The operator's control boxes hang from a gantry's crossbeam on a post. Design the post's top end, which must come off the beam for transport.

Datum: the post's axis. The post is a 200 x 100 x 5 mm tube, its long side along the beam; the part is welded to its top. The beam's flat underside has a 10 mm wall that can be drilled and tapped, but nobody can reach inside. A guide track runs along the underside 68 mm in front of the axis, and the beam ends 72 mm behind it, the last 20 mm of that being its rounded corner.

The boxes weigh 450 N, 250 mm in front of the axis. An operator may also pull forward with 300 N, 500 mm below the beam. One per machine, 30 a year.

The weight pulls the plate's front edge off the beam with 112 N m. The operator's pull, 150 N m, works the other way and leaves only 38 N m. A push as hard as the pull would add to the weight, 112 + 150 = 262 N m, so the plate is reckoned for that. With no access inside the beam, four M10 bolts go up into its tapped wall.

The track and the beam's edge limit the depth, so the plate is 124 mm deep, 6 mm clear of the track, and grows lengthwise to 270 mm. The 11 mm holes lie 118 mm either side of the axis, 18 mm beyond the tube, which leaves room for the weld and a spanner. They are 38 mm in front and behind.

Under weight and push the plate heels where the beam's flat ends, 52 mm behind the axis and 90 mm from the front bolts. About that line the boxes' 450 N and the push make 136 + 150 = 286 N m: 1.6 kN on each front bolt. On the 18 mm lever that bends the 10 mm plate to about 28 MPa. S235, laser-cut with its holes.

CAD program (CadQuery, mm):

```python
"""Hanger flange."""

import cadquery as cq

HANGER_FLANGE = (270, 124, 10)
HANGER_BOLTS = [(x, y) for x in (-118, 118) for y in (-38, 38)]

w, h, t = HANGER_FLANGE

result = (
    cq.Workplane("XY")
    .box(w, h, t, centered=(True, True, False))
    .edges("|Z")
    .fillet(5)
    .faces(">Z")
    .workplane(origin=(0, 0, t))
    .pushPoints(HANGER_BOLTS)
    .hole(11)
)
```
